A servo's second gear turns on a steel journal of 1.98 mm at each end, and each journal needs a bearing in a nylon boss: two per servo, 40,000 a year. Measured from the boss's face, the seat is a 3.0 mm hole 2.7 mm deep, the journal enters to about 2.3 mm, and the gear's shoulder, up to 3.75 mm across, runs 0.3 mm or more above the face and may rub there. The worse of the two ends carries about 180 N for half a second at stall and a quarter of that in work, greased, at up to about 1,600 rpm.

A ball bearing will not go into a 3 mm seat round a 2 mm shaft, so this is a plain bush. Free-cutting brass runs well on steel with grease and is turned from bar in one go.

The bore is reamed to 2.0 mm, for 0.02 mm of play. The body is 2.5 mm long, as much as the seat takes with a little room at its bottom. About 2.05 mm of that bears on the journal past the chamfers, so stall gives 180 / (2 × 2.05) = 44 MPa, and work 11 MPa.

Nylon should not be the thrust face, so a flange of 4 mm, 0.25 mm thick, covers the gear's shoulder and also stops the bush when it is pressed in. The outside is drawn plain, 0.03 mm over the seat, with a chamfer on the leading end; it is made with a knurl, so that the bush keeps its hold as the nylon creeps. The bore is chamfered at the flange to let the journal find its way in.

CAD program (build123d, mm):

```python
"""Outer bush. z = 0 is the boss's face and +z runs into the seat; the flange, on the gear's side, is under z = 0."""

from collections import namedtuple
from build123d import *

EDGE = 0.1
OUTER_BORE = 2
Bush = namedtuple("Bush", "bore seat_d flange_d length")
OUTER_BUSH = Bush(OUTER_BORE, 3, 4, 2.5)
BUSH_FLANGE_T = 0.25
BUSH_PRESS = 0.03
UP = (Align.CENTER, Align.CENTER, Align.MIN)
DOWN = (Align.CENTER, Align.CENTER, Align.MAX)
size = OUTER_BUSH

with BuildPart() as part:
    Cylinder((size.seat_d + BUSH_PRESS) / 2, size.length, align=UP)
    chamfer(part.edges().group_by(Axis.Z)[-1], 2 * EDGE)
    Cylinder(size.flange_d / 2, BUSH_FLANGE_T, align=DOWN)
    Hole(size.bore / 2)
    chamfer(part.edges().group_by(Axis.Z)[0].sort_by(SortBy.RADIUS)[0], 2 * EDGE)

result = part.part
```
